Mains cables leave a power regulator through a round-ended opening, 272 x 25, in a 1.5 mm steel panel. We need something on the inside of that panel to keep cables, lugs and fuse tags off the bare steel edge.

Taking the opening's lower edge as datum: the lugs of three cables are bolted down 2.8 below it, on studs 17.5 behind the steel; those of the other three are 81 behind the steel, and their cables pass above the first three. Ventilation slots begin 7 below it and must stay open. Above, the panel is flat to 38 over the datum, and sideways to 147 from the middle. Six cables of 16 mm² pass through, all at 415 V. Earthed steel should stay 5.5 mm away through air and 8 mm along surfaces, if possible even from a lug that has worked loose and swung round. The air there is warm, and the material must not feed a fire. Number needed: 1,000 a year.

A flat sheet is enough, stuck to the inside of the panel. I use 1.5 mm flame-retardant polycarbonate, cut with its adhesive backing by one stroke of a steel-rule die. It is clear, so the fitter can see the lugs behind it.

The outline is 288 x 42 with 3 mm corners, which leaves at least 6.5 mm of glued rim round the opening. The slot is 267 x 18.5. The sheet stands 5 proud of the steel at the bottom, where the cables bend over the edge, 2.5 at the ends and 1.5 at the top. A slot 20 high would be level with the steel at the top, and the upper cables can spring up against the bare edge there. Two layers of cable, about 8 each, still pass.

The lower rim stops half a millimetre above the ventilation slots. That is its weak spot: a loose lug resting on the sheet is only 3.7 above the rim, so with the sheet's thickness the way round it to the steel is 5.2, short of both 5.5 and 8. A deeper sheet would cover the slots. The three front lugs must therefore be tightened pointing sideways.

The model, in CadQuery:

```python
"""Barrier, seen from outside the panel, with Y up.

The origin is the middle of the outline, 14.5 above the opening's lower edge.
OPENING_Z and BARRIER_Z count from a plane 77.5 below that edge.
"""

import cadquery as cq

OPENING, OPENING_Z = (272, 25), 90
BARRIER, BARRIER_Z, BARRIER_R, BARRIER_PROUD = (288, 42, 1.5), 92, 3, 5
BARRIER_PROUD_TOP = 1.5  # keeps the upper cables off the steel
BARRIER_SLOT = [OPENING[0] - BARRIER_PROUD, OPENING[1] - BARRIER_PROUD - BARRIER_PROUD_TOP]
BARRIER_SLOT_Y = OPENING_Z + (BARRIER_PROUD - BARRIER_PROUD_TOP) / 2 - BARRIER_Z

barrier = (
    cq.Workplane("XY")
    .rect(*BARRIER[:2])
    .extrude(BARRIER[2])
    .edges("|Z")
    .fillet(BARRIER_R)
    .faces(">Z")
    .workplane(origin=(0, BARRIER_SLOT_Y, 0))
    .slot2D(*BARRIER_SLOT)
    .cutThruAll()
)

result = barrier
```
